Stacked 110 mm long, these sheets form the stator core of an eight-pole servo motor that turns at up to 3000 rpm and gives 71.1 N m at peak. The core sits in an aluminium frame with a 160 mm bore and a 3.5 mm wall, which must still grip it at 100 C. The rotor is 95.6 mm across and needs 0.7 mm of clearance. Twelve coils of 96 turns of 0.9 mm wire are wound in place, each round its own tooth, by a needle that needs a lane of 3.2 mm. Plastic end pieces locate with 3 mm pegs on a 149 mm circle, one behind each tooth. A 3 mm pin at the top of the frame reaches in to a radius of 77.5 mm and sets the angle. The line makes 6,000 motors a year.

The field changes at 200 Hz at most, which 0.5 mm M400-50A stands without a dearer, thinner grade. 220 sheets make the stack, so 1.3 million a year come from a progressive die.

The outside is 160.25 mm. The frame outgrows the steel by about 0.15 mm at 100 C, and the rest still grips. The bore of 97 mm gives the rotor its 0.7 mm.

Teeth are 14 mm wide. The fluxes of neighbouring teeth peak a third of a cycle apart, so the yoke between them carries up to 0.58 of a tooth's flux and would need 8.1 mm to run no denser than the teeth. Behind the middle of a slot it has 7.6 mm, so it runs about 6% denser there; a deeper yoke would take room from the coils. The slot mouth is 3.5 mm, just wide enough for the needle's lane.

Peg holes of 3.1 mm, six notches for weld seams and the 3.6 mm notch for the pin all lie behind teeth, where the yoke is about 10 mm deep.

CAD program (build123d, mm):

```python
"""Stator lamination."""

import math
from build123d import *

STATOR_SHRINK = 0.25
KEY_NOTCH = (3.6, 2.7)
STATOR_D = 160
STATOR_BORE = 97
SHEET_T = 0.5
TEETH = 12
TOOTH_W, SLOT_MOUTH, SLOT_IN, SLOT_OUT, SLOT_R = 14, 3.5, 50.5, 70, 0.5
PEG_CIRCLE = 149
PEG_HOLE = 3.1
WELD_NOTCH_D = 3
WELDS = 6
HALF_SLOT = 180 / TEETH


def polar(r, angle):
    return (r * math.cos(math.radians(angle)), r * math.sin(math.radians(angle)))


def circle_of(d, count, start):
    return [polar(d / 2, start + 360 * k / count) for k in range(count)]


def spun(point, angle):
    return polar(math.hypot(*point), math.degrees(math.atan2(point[1], point[0])) + angle)


def lean(length, angle):
    return length * math.tan(math.radians(angle))


TOOTH_ANGLES = [2 * HALF_SLOT * k for k in range(TEETH)]  # from the top


def slot_corners(inset=0.0):
    """One side of the slot that lies about +y: under the tooth's tip, at the tooth's root, and the middle of the yoke."""
    on_tooth = lambda across, along: spun((-across, along), -HALF_SLOT)
    return [on_tooth(TOOTH_W / 2 + inset, SLOT_IN + inset), on_tooth(TOOTH_W / 2 + inset, SLOT_OUT - inset), (0, (SLOT_OUT - inset) / math.cos(math.radians(HALF_SLOT)))]


def slot_outline():
    """The slot's punch as corners, from inside the bore round to inside the bore."""
    tip, root, middle = slot_corners()
    side = [(SLOT_MOUTH / 2, STATOR_BORE / 2 - 2), (SLOT_MOUTH / 2, tip[1] + lean(tip[0] - SLOT_MOUTH / 2, HALF_SLOT)), tip, root]
    return side + [middle] + [(-x, y) for x, y in side[::-1]]


WELD_NOTCHES = circle_of(STATOR_D, WELDS, 0)  # these and the key notch lie behind teeth, where the yoke is deep
PEG_HOLES = [spun((0, PEG_CIRCLE / 2), a) for a in TOOTH_ANGLES]

with BuildSketch() as slot:
    with BuildLine():
        Polyline(*slot_outline(), close=True)
    make_face()
    fillet([v for v in slot.vertices() if abs(v.X) > SLOT_MOUTH], SLOT_R)
with BuildPart() as sheet:
    with BuildSketch():
        Circle((STATOR_D + STATOR_SHRINK) / 2)
        Circle(STATOR_BORE / 2, mode=Mode.SUBTRACT)
        with PolarLocations(0, TEETH, HALF_SLOT):
            add(slot.sketch, mode=Mode.SUBTRACT)
        with Locations(*PEG_HOLES):
            Circle(PEG_HOLE / 2, mode=Mode.SUBTRACT)
        with Locations(*WELD_NOTCHES):
            Circle(WELD_NOTCH_D / 2, mode=Mode.SUBTRACT)
        with Locations((0, STATOR_D / 2)):
            Rectangle(KEY_NOTCH[0], 2 * KEY_NOTCH[1], mode=Mode.SUBTRACT)
    extrude(amount=SHEET_T)

result = sheet.part
```
